This is the lower half of a small four-rotor camera aircraft's body. Millimetres from the ground amid the rotors, nose −y. Make 60,000 a year; our moulds have no slides.
- Upper half: seam z 30, six 1.7 screws from below at (±22, ±62.1) and (±17.8, 19.5), bosses ending z 26.5.
- Hinge pins at (±25.5, ±53): necks 3.2 across, heads under z 10.6.
- Sprung hinge cams have two valleys 1.2 deep, radii 3 to 5.5.
- Arms, undersides z 17.6, fold 101.3° inward; an open one, 19.3° beyond abeam, pushes up to 61 N on its stop, 7 from the pin.
- Battery, 29.8 wide, underside z 7.8, enters from the tail to y −19; its catch tooth ends at y 66.2.
- Tray: (±17.3, −13), (±17.3, 63.8), z 27.1.
- Camera dampers: (±14.8, −64.5), (±14, −39.5), z 21.5; the lens looks forward and down.
- Floor sensor: (±6.5, −27), z 10.6. Nose trim: (±3, −51.7).
- Rear feet, stuck on from below: 5 across, (±7.5, 48), tops z 1.5.

So many mountings in one piece, 60,000 times a year, call for injection moulding. ABS is tough enough and cheap. Walls are 1.2 mm.

Everything faces up or down, because the mould has no slides. Battery, arm and camera openings are formed where its halves meet, with sides mostly drafted 2.5° so that they part without scuffing.

Each hinge stands on a shelf at z 14. The pin's seat is 3.4 mm long and 0.05 mm tight, with ribs round it. Two lobes, 1.2 mm high, rise from the shelf into the cam's valleys.

The open arm's 61 N meets the end of a shoulder wall. I thicken it to 2 mm there and run the corner screw's well into it, so the load spreads into the shell.

The battery slides on two rails and stops on a gusseted bulkhead. A window in the floor takes its catch, with 0.5 mm to spare behind the tooth, which leans aft while it is lifted.

The part in CadQuery (millimetres):

```python
"""Lower shell."""

import math
import cadquery as cq

HINGE_X, HINGE_Y = 25.5, 53
ROTOR_X, ROTOR_Y = 65.5, 67
ARM_L = math.hypot(ROTOR_X - HINGE_X, ROTOR_Y - HINGE_Y)
ARM_SWEEP = math.degrees(math.atan2(ROTOR_Y - HINGE_Y, ROTOR_X - HINGE_X))
WALL, DRAFT = 1.2, 1
SHUT_OFF = 2.5  # draft at the sides of openings
WAIST, NOSE, TAIL = 21, -71, 70
BELLY, SEAM = 6, 30
FLOOR = BELLY + WALL
HULL = [(WAIST, NOSE, 5), (WAIST, TAIL, 5), (-WAIST, TAIL, 5), (-WAIST, NOSE, 5)]
BELLY_EDGE, REVEAL = 2, 0.3  # the reveal is the groove along the seam
SHOULDER_X, SHOULDER_NEAR, SHOULDER_FAR = 32.4, 33, 59.3
SHOULDER = [(15, 15.4), (SHOULDER_X, SHOULDER_NEAR, WALL), (SHOULDER_X, SHOULDER_FAR, WALL), (17.5, 69.4), (15, 69.4)]
SHELF, LUG_EDGE, LUG_SLOPE = 14, 11.4, 15
POCKET_X, POCKET_START, WINDOW_START = 19.5, 25, 46
STOP_WALL, FACET_WAY = 2, 56  # the wall that an open arm bears on, and the way it faces
CORNER_SCREW, WAIST_SCREW, WELL_D, WELL_TOP = (22, 62.1), (17.8, 19.5), 3.5, 25.3  # six screws close the shells from below
WEB_CORE = (19.5, 65.4)
ROOM = [(18.4, NOSE + WALL, 2.6), (18.4, -24.5, 2), (WAIST - WALL, -21.5, 2), (WAIST - WALL, 21, 2), (18.4, 24.5, 2), (18.4, TAIL - WALL, 2.6)]
LUG_CORE = [(19.7, 26, 1), (23.5, 26, 1), (30.8, 33.7, 1), (30.8, 58.4, 1), (19.7, 65.9, 1)]
OPENING_BACK = -54.5
NOSE_SCREW = (3, -51.7)
NOSE_SEAT = 4.8
GATE_TOP = 26.1
ARM_BOTTOM = 17.6
REAR_ARM = [(0, -3.6), (ARM_L, -3.6), (ARM_L, 3.6), (8, 3.6, 6), (2.4, 5.8, 2), (0, 5.9)]
FRONT_ARM = [(0, -2.8), (ARM_L, -2.8), (ARM_L, 5.8), (14, 6.8, 40), (0, 6.2)]
POD_D = 21
POD_BOTTOM = 18.9
POD_DRAFT = 0.7
POD_R_AT_SEAM = POD_D / 2 - (SEAM - POD_BOTTOM) * math.tan(math.radians(POD_DRAFT))
FOLD = round(ARM_SWEEP + math.degrees(math.acos((WAIST + POD_R_AT_SEAM + 0.03 - HINGE_X) / ARM_L)), 1)
BOSS_D, PILOT_D, CLEAR_D = 3.6, 1.35, 1.9
FINE_PILOT = 1.1
RIB = 1
COVE, ROOT_R = 0.6, 0.4  # radii in the mouldings' inside corners: between walls, and at the roots of ribs and bosses
PIN_SEAT = 10.6
PIN_NECK = 3.2
PIN_PRESS = 0.05
LOBE_IN, LOBE_OUT, LOBE_H, FLANK = 3.2, 5.3, 1.2, 24  # a flank rises LOBE_H in FLANK degrees, a slope of 34 degrees at its middle
OVER_CENTRE = 8  # the cam would sink home this far past the stops, so it presses the arm on them; the hinge's play takes 2.5 of it
LOBE_TOP = FOLD / 2 + OVER_CENTRE - FLANK
BRACKET_Z, BRACKET_T = 23, 1
CAMERA_DAMPERS = [(14.8, -64.5), (14, -39.5)]
DAMPER_BORE = 3.2
DAMPER_H = 4
DAMPER_FLANGE = (DAMPER_H - BRACKET_T) / 2
PACK_W = 29.8
PACK_FRONT = -19
PACK_Z = 7.8
PACK_PLAY = 0.2
BULKHEAD_X, BULKHEAD_Y, BULKHEAD_TOP = 11, PACK_FRONT - 0.05, 24
BARB_W = 8
LATCH_BARB = 66.2
CATCH_L, CATCH_PLAY = 4, 0.5  # the belly's window, and its room behind the barb, which leans aft while the leaf is bent
TRAY_Z = 27.1
TRAY_SCREWS = [(17.3, -13), (17.3, 63.8)]
FLOW_Y, FLOW_Z, FLOW_SCREW = -27, 10.6, 6.5
FOOT_D, FOOT_H, REAR_FOOT = 5, 1.5, (7.5, 48)


def tan(degrees):
    return math.tan(math.radians(degrees))


def polar(r, degrees):
    return r * math.cos(math.radians(degrees)), r * math.sin(math.radians(degrees))


def both(half):
    """A whole outline from its +x half."""
    return [*half, *[(-c[0], *c[1:]) for c in half[::-1]]]


def tips(corners, insets):
    """The corners of an anticlockwise outline, each side moved in by its inset, with the ways of the sides before and after."""
    n, points = len(corners), [cq.Vector(c[0], c[1]) for c in corners]
    ways = [(points[(i + 1) % n] - points[i]).normalized() for i in range(n)]
    found = []
    for i in range(n):
        a, b = ways[i - 1], ways[i]
        found.append((points[i] + (b * insets[i - 1] - a * insets[i]) * (1 / a.cross(b).z), a, b))
    return found


def outline(corners, z, inset=0.0):
    """A wire at height z through anticlockwise corners (x, y, radius), its sides moved in by inset."""
    rounds = []
    for corner, (tip, a, b) in zip(corners, tips(corners, [inset] * len(corners))):
        if len(corner) < 3:
            rounds.append([tip])
            continue
        r = max(corner[2] - math.copysign(1, a.cross(b).z) * inset, 0.3)
        half = math.acos(a.dot(b)) / 2
        rounds.append([tip - a * (r * math.tan(half)), tip + (b - a).normalized() * (r * (1 / math.cos(half) - 1)), tip + b * (r * math.tan(half))])
    path = cq.Workplane(origin=(0, 0, z)).moveTo(rounds[0][0].x, rounds[0][0].y)
    for i, (start, *bend) in enumerate(rounds):
        if i:
            path = path.lineTo(start.x, start.y)
        if bend:
            path = path.threePointArc(*bend)
    return path.close()


def box(x0, x1, y0, y1):
    return [(x0, y0), (x1, y0), (x1, y1), (x0, y1)]


def prism(corners, root, tip, draft=DRAFT, inset=0.0):
    """An outline at height root, drawn to height tip, toward which it narrows by the draft."""
    return outline(corners, root, inset).extrude(tip - root, taper=draft).val()


def wedge(corners, root, tip, drafts):
    """Like prism, for sharp corners and a draft for each side."""
    low, high = ([p + cq.Vector(0, 0, z) for p, _, _ in tips(corners, [abs(z - root) * tan(d) for d in drafts])] for z in (root, tip))
    walls = [[low[i - 1], low[i], high[i], high[i - 1]] for i in range(len(low))]
    faces = [cq.Face.makeFromWires(cq.Wire.makePolygon(points, close=True)) for points in (low, high, *walls)]
    return cq.Solid.makeSolid(cq.Shell.makeShell(faces)).fix()


def post(at, root, tip, d, draft=DRAFT):
    """A round boss or core pin along z, d across at its tip."""
    foot, way, h = cq.Vector(*at, root), cq.Vector(0, 0, tip - root), abs(tip - root)
    return cq.Solid.makeCone(d / 2 + h * tan(draft), d / 2, h, foot, way) if draft else cq.Solid.makeCylinder(d / 2, h, foot, way)


def across(profile, x0, x1):
    """A profile of corners (y, z), drawn along x."""
    return cq.Workplane("YZ", origin=(x0, 0, 0)).polyline(profile).close().extrude(x1 - x0).val()


def rib(x0, x1, y0, y1, root, tip, draft=0.5):
    """A rib with these sizes at its tip."""
    grow = abs(tip - root) * tan(draft)
    return wedge(box(x0 - grow, x1 + grow, y0 - grow, y1 + grow), root, tip, [draft] * 4)


def pilot(at, mouth, depth, d=PILOT_D):
    """The cored hole for a thread-forming screw; depth counts upward."""
    return post(at, mouth, mouth + depth, d - abs(depth) * tan(0.5), 0.5)


def funnel(at, mouth, depth, d):
    """The 45 degree lead-in of a bore; depth counts upward."""
    return post(at, mouth, mouth + depth, d, 45)


def coved(core, z, r=COVE):
    """A core whose edges at this height are rounded, for the inside corners that it forms."""
    return cq.Workplane(obj=core).edges().filter(lambda e: abs(e.Center().z - z) < 0.01).fillet(r).val()


def hollow(edge, part):
    """Whether two faces of the part meet at this edge in a sharp hollow angle."""
    faces = edge.ancestors(part, "Face").Faces()
    if len(faces) != 2:
        return False
    middle = edge.positionAt(0.5)
    a, b = (face.normalAt(middle) for face in faces)
    return math.degrees(a.getAngle(b)) > 15 and part.isInside(middle + (a - b) * 0.01)


def around(edges, at, reach):
    """Those of the edges that lie within reach of a place, or of its mirror images, in plan."""
    return [e for e in edges if math.dist((abs(e.positionAt(0.5).x), abs(e.positionAt(0.5).y)), at) < reach]


def pair(solid):
    return [solid, solid.mirror("YZ")]


def four(solid):
    return [*pair(solid), *pair(solid.mirror("XZ"))]


def sides(*points):
    return [(s * x, y) for x, y in points for s in (1, -1)]


def group(solids):
    """Solids to be added or cut at once."""
    return cq.Workplane().add(solids)


def rooted(body, solids):
    """The body with these solids added, and the edges at which they meet it or each other rounded."""
    joined = body.union(group(solids))
    old = [e for shape in (body.val(), *solids) for e in shape.Edges()]
    roots = cq.Compound.makeCompound(joined.val().Edges()).cut(*old).Edges()
    return joined.newObject([e for e in roots if e.positionAt(0.5).z < WELL_TOP]).fillet(ROOT_R)


def arm_point(s, t):
    """A point of the rear left arm, in the craft's frame."""
    (ax, ay), (bx, by) = polar(s, ARM_SWEEP), polar(t, ARM_SWEEP - 90)
    return HINGE_X + ax + bx, HINGE_Y + ay + by


def hull():
    return outline(HULL, SEAM).extrude(BELLY - SEAM, taper=DRAFT).faces("<Z").edges().fillet(BELLY_EDGE)


def hull_room(grow=0.0):
    room = outline(both(ROOM), SEAM, -grow).extrude(FLOOR - grow - SEAM, taper=DRAFT)
    return room.faces("<Z").edges().fillet(BELLY_EDGE - WALL + grow).val()


def tied_post(at, root, top, d, way=0):
    """A post that runs on, at its full width, into the wall that lies this way from it."""
    x, y = polar(d / 2, way)
    width = d + 2 * (top - root) * tan(0.5)
    return cq.Workplane(origin=(*at, root)).moveTo(x, y).slot2D(d + width, width, way).extrude(top - root, taper=0.5).val()


def foot_cores():
    return [coved(post(at, FLOOR + 0.1, FOOT_H + WALL, FOOT_D - 0.8, 5), FOOT_H + WALL) for at in sides(REAR_FOOT)]


def post_cores():
    return [post(at, BELLY, BRACKET_Z - 4.5, 1.7, 0.5) for at in sides(*CAMERA_DAMPERS)]


def web_cores():
    """They core out the web between each rear screw well and the tray's post."""
    return pair(post(WEB_CORE, SEAM, SHELF, 1.6, 0.5))


def shell_screws():
    x, y = CORNER_SCREW
    return sides((x, y), (x, -y), WAIST_SCREW)


def screw_wells():
    return [post(at, BELLY - 1, WELL_TOP, WELL_D, 0.5) for at in shell_screws()]


def boss_sockets():
    return four(post(CORNER_SCREW, SEAM, WELL_TOP + WALL, BOSS_D + 0.2, 0.5))


def pocket(plan):
    """Where the rear left arm, or one of this plan, swings between the shoulders. The wall that ends it is the open stop."""
    back = plan[0][1] - 0.03 - (SEAM - ARM_BOTTOM) * tan(SHUT_OFF)
    (ax, ay, _), (bx, by) = SHOULDER[2:4]
    fall = (by - ay) / (bx - ax)
    facet = lambda x, wall: (x, ay - wall * math.hypot(1, fall) + (x - ax) * fall)
    px, py = arm_point(0, back)
    meet = (facet(px, STOP_WALL)[1] - py) / (tan(ARM_SWEEP) - fall) + px
    far = [facet(meet, STOP_WALL), facet(CORNER_SCREW[0], STOP_WALL), facet(CORNER_SCREW[0], WALL), facet(17, WALL)]
    corners = [(22, 20.3), (38, 20.3), arm_point(14, back), *far, (17, WINDOW_START), (POCKET_X, WINDOW_START), (POCKET_X, POCKET_START)]
    return coved(wedge(corners, SEAM, SHELF, [3, 3, SHUT_OFF, DRAFT, DRAFT, DRAFT, DRAFT, DRAFT, 0.6, SHUT_OFF]), SHELF)


def pockets():
    return [*pair(pocket(REAR_ARM)), *pair(pocket(FRONT_ARM).mirror("XZ"))]


def battery_gate():
    half = PACK_W / 2 + PACK_PLAY + (SEAM - FLOOR) * tan(SHUT_OFF)
    return wedge(box(-half, half, TAIL - 4, TAIL + 3), SEAM, FLOOR, [DRAFT, SHUT_OFF, 3, SHUT_OFF])


def camera_gate():
    """The opening in nose and belly through which the camera looks."""
    profile = [(NOSE - 4, 0), (OPENING_BACK + 0.3, 0), (OPENING_BACK, FLOOR + 0.5), (NOSE + 3.4, FLOOR + 0.5), (NOSE + 1.8, GATE_TOP), (NOSE - 2, GATE_TOP)]
    return across(profile, -12, 12).intersect(wedge(box(-9.4, 9.4, -80, -50), 0, GATE_TOP + 1, [0, SHUT_OFF, 0, SHUT_OFF]))


def lobe(inner, outer, span, height):
    """A detent lobe about +x, or the valley for one, span degrees wide at its foot. Its flanks are helical, so they bear all over."""
    def level(z):
        half, lean = span / 2 - z * FLANK / LOBE_H, z * tan(DRAFT)
        far, near = outer - lean, inner + lean
        return (
            cq.Workplane(origin=(0, 0, z))
            .moveTo(*polar(far, -half))
            .threePointArc((far, 0), polar(far, half))
            .lineTo(*polar(near, half))
            .threePointArc((near, 0), polar(near, -half))
            .close()
            .val()
        )

    return cq.Solid.makeLoft([level(height * k / 4) for k in range(5)])


def make_lower_shell():
    hinge = (HINGE_X, HINGE_Y)
    slope = [(x, LUG_EDGE + (x - SHOULDER_X) * tan(LUG_SLOPE)) for x in (40, 0)]
    below_lug = cq.Workplane("XZ").polyline([(0, 0), (40, 0), *slope]).close().extrude(-80).val()
    behind_facet = prism(SHOULDER, SEAM, BELLY, inset=WALL / 2)
    lips = [prism(HULL, SEAM - 1, SEAM + 1, 0, REVEAL), *four(prism(SHOULDER, SEAM - 1, SEAM + 1, 0, REVEAL))]
    groove = cq.Workplane(origin=(0, 0, SEAM - REVEAL)).box(80, 160, REVEAL, centered=(True, True, False)).cut(group(lips))

    shell = hull().union(group(four(prism(SHOULDER, SEAM, BELLY).cut(below_lug))))
    shell = rooted(shell, [post(at, BELLY + 0.3, FOOT_H, FOOT_D + 1.4, 5) for at in sides(REAR_FOOT)])
    shell = (
        shell.cut(group([hull_room(), *pockets(), battery_gate(), camera_gate(), *foot_cores()]))
        .cut(group(four(coved(prism(LUG_CORE, BELLY - 1, SHELF - WALL), SHELF - WALL))))
        .cut(groove)
    )

    # Seats of the hinge pins, detent lobes and wells of the shell screws
    shell = (
        shell.union(group(four(post(hinge, SHELF - WALL, PIN_SEAT, 6.4))))
        .union(group(four(rib(19.2, 31.2, HINGE_Y - RIB / 2, HINGE_Y + RIB / 2, SHELF - WALL, LUG_EDGE))))
        .union(group(four(rib(HINGE_X - RIB / 2, HINGE_X + RIB / 2, HINGE_Y - 12, HINGE_Y + 9.3, SHELF - WALL, LUG_EDGE))))
    )
    part = shell.solids().val()
    under_lugs = [e for e in part.Edges() if LUG_EDGE + 0.1 < e.positionAt(0.5).z < SHELF - WALL + 0.1]
    shell = shell.newObject([e for e in around(under_lugs, hinge, 12.5) if hollow(e, part)]).fillet(ROOT_R)
    for way in (0, 180):
        place = cq.Location((*hinge, SHELF), (0, 0, 1), ARM_SWEEP - FOLD / 2 + way)
        shell = shell.union(group(four(lobe(LOBE_IN, LOBE_OUT, LOBE_TOP + 2 * FLANK, LOBE_H).moved(place))))
    shell = shell.cut(group([*four(post(hinge, PIN_SEAT, SHELF, PIN_NECK - PIN_PRESS, 0)), *four(funnel(hinge, PIN_SEAT, 0.3, PIN_NECK - PIN_PRESS))]))
    shell = rooted(shell, four(tied_post(CORNER_SCREW, SHELF - 0.3, WELL_TOP + WALL, WELL_D + 1.9, FACET_WAY).intersect(behind_facet)))
    shell = shell.cut(group(boss_sockets()))

    # The bulkhead that stops the battery, its rails and guides, posts for tray, camera unit and flow camera
    face, seat = BULKHEAD_Y, BRACKET_Z - DAMPER_FLANGE
    within_walls = hull_room(0.5)
    gusset = [(face - 8, FLOOR - 0.3), (face - 0.5, FLOOR - 0.3), (face - 0.5, BULKHEAD_TOP - 1), (face - 2, BULKHEAD_TOP - 1)]
    bulkhead = [
        rib(BULKHEAD_X, WAIST - 1.3, face - WALL, face, FLOOR - 0.3, BULKHEAD_TOP),
        across(gusset, 0, WAIST).intersect(rib(BULKHEAD_X + 0.6, BULKHEAD_X + 0.6 + RIB, face - 9, face, FLOOR - 1, BULKHEAD_TOP)),
    ]
    rail = rib(12, 12 + RIB, PACK_FRONT + 2, TAIL - 4, FLOOR - 0.3, PACK_Z)
    guides = [rib(PACK_W / 2 + 0.1, PACK_W / 2 + 0.1 + RIB, y0, y1, FLOOR - 0.3, PACK_Z + 3) for y0, y1 in ((-6, WAIST_SCREW[1] - 4), (WAIST_SCREW[1] + 4, 56))]
    x, y = TRAY_SCREWS[0]
    tied = [
        tied_post(WAIST_SCREW, BELLY, WELL_TOP + WALL, WELL_D + 1.8).intersect(within_walls),
        rib(x, WAIST - 0.5, y - 1.4, y + 1.4, FLOOR - 0.3, TRAY_Z).intersect(within_walls),
    ]
    posts = [
        post((x, y), FLOOR - 0.3, TRAY_Z, BOSS_D, 0.5),
        *[post(at, FLOOR - 0.3, seat, 4.1, 0.5) for at in CAMERA_DAMPERS],
        post((FLOW_SCREW, FLOW_Y), FLOOR - 0.3, FLOW_Z, BOSS_D),
        post(NOSE_SCREW, FLOOR - 0.3, NOSE_SEAT + 4.1, BOSS_D),
    ]
    shell = rooted(shell, [solid for left in (*bulkhead, rail, *guides, *tied, *posts) for solid in pair(left)])
    x, y = TRAY_SCREWS[1]
    web = rib(0, 3.2, -1.3, 4, SHELF - 0.3, WELL_TOP).moved(cq.Location((x, y, 0), (0, 0, 1), -20))
    shell = (
        shell.union(group(pair(post((x, y), FLOOR - 0.3, TRAY_Z, BOSS_D, 0.5))))
        .union(group(pair(rib(x - 0.5, x + 1.3, y, TAIL - 1.3, FLOOR - 0.3, TRAY_Z - 0.3).intersect(within_walls))))
        .union(group(pair(web.intersect(behind_facet))))
        .cut(group(web_cores()))
        .cut(group([pilot(at, TRAY_Z, -5.6) for at in sides(*TRAY_SCREWS)]))
        .union(group([post(at, seat, seat + DAMPER_H, DAMPER_BORE, 0.5) for at in sides(*CAMERA_DAMPERS)]))
        .cut(group([pilot(at, seat + DAMPER_H, -5) for at in sides(*CAMERA_DAMPERS)]))
        .cut(group([*post_cores(), *screw_wells(), *[post(at, WELL_TOP, WELL_TOP + WALL, CLEAR_D, 0) for at in shell_screws()]]))
        .cut(group([pilot(at, FLOW_Z, -3.7, FINE_PILOT) for at in sides((FLOW_SCREW, FLOW_Y))]))
        .cut(group([post(at, BELLY, NOSE_SEAT + 4.1, FINE_PILOT, 0) for at in sides(NOSE_SCREW)]))
    )

    # belly: flow camera, air inlets, battery catch
    openings = (
        cq.Workplane(origin=(0, 0, BELLY))
        .moveTo(0, FLOW_Y)
        .circle(2.9)
        .pushPoints([(3.2 * (i - 2.5), y) for y in (-41, -4, 22) for i in range(6)])
        .slot2D(11, 1.4, 90)
        .moveTo(0, LATCH_BARB + CATCH_PLAY - CATCH_L / 2)
        .rect(BARB_W + 0.8, CATCH_L)
        .extrude(WALL + 0.2)
    )
    return shell.cut(openings)


result = make_lower_shell()
```
